The output board of a 13.56 MHz, 3.5 kW generator needs five equal inductors for combining and filtering, 2,500 a year in all. Each must have 0.72 µH inside the earthed shield and carry up to 11 A continuously. Fans move air through the shield; the room is at 10 to 40 C.

Take the middle between the two solder holes, on the board's top face, as origin.

- Holes: 4.3 mm, at (-15, -21) and (15, 21) mm, in a board 1.6 mm thick.
- Shield lid: earthed, 44.9 mm above the board's top.
- Cooling plate: earthed, with a pocket under each hole whose floor lies 5.1 mm below the board's top.

The part has to stand on its two solder joints alone.

At 13.56 MHz the current runs in a skin of about 0.02 mm, so resistance depends on the wire's surface. I use 4 mm copper wire, silver-plated; 2 mm wire would have half the surface and about twice the resistance. Wire this thick also carries itself, with no former in the air stream.

It is wound on a mandrel to 30 mm mean diameter, 7.5 turns at 5.6 mm pitch, which makes the 42 mm between the holes. In free air that gives 0.0394 x 15² x 7.5² / (9 x 15 + 10 x 42) = 0.90 µH. The shield lowers it, by estimate to 0.72 µH; to be tested.

The half turn lets both ends run straight down into the board. At 11 A the coil sees 61 ohm x 11 A = 670 V, or 90 V from turn to turn across 1.6 mm of air.

The legs hold the winding 5 mm above the board and 5.9 mm below the lid. They come 0.9 mm through for solder and end 2.6 mm above the pocket's floor.

The part in CadQuery (millimetres):

```python
"""Filter coil.

The origin is the middle of the winding, 22 mm above the board's top.
The legs point down to the board along -Y; +Z here is -Y on the board.
"""

import cadquery as cq

COIL_R = 15
COIL_WIRE = 4
COIL_PITCH = 5.6
COIL_TURNS = 7.5
COIL_LEG = 24.5

length = COIL_PITCH * COIL_TURNS
turns = cq.Wire.makeHelix(
    COIL_PITCH, length, COIL_R, center=cq.Vector(0, 0, -length / 2)
)
coil = (
    cq.Workplane("XZ", origin=(COIL_R, 0, -length / 2))
    .circle(COIL_WIRE / 2)
    .sweep(turns, isFrenet=True)
    .faces("%PLANE")
    .extrude(COIL_LEG)
)

result = coil
```
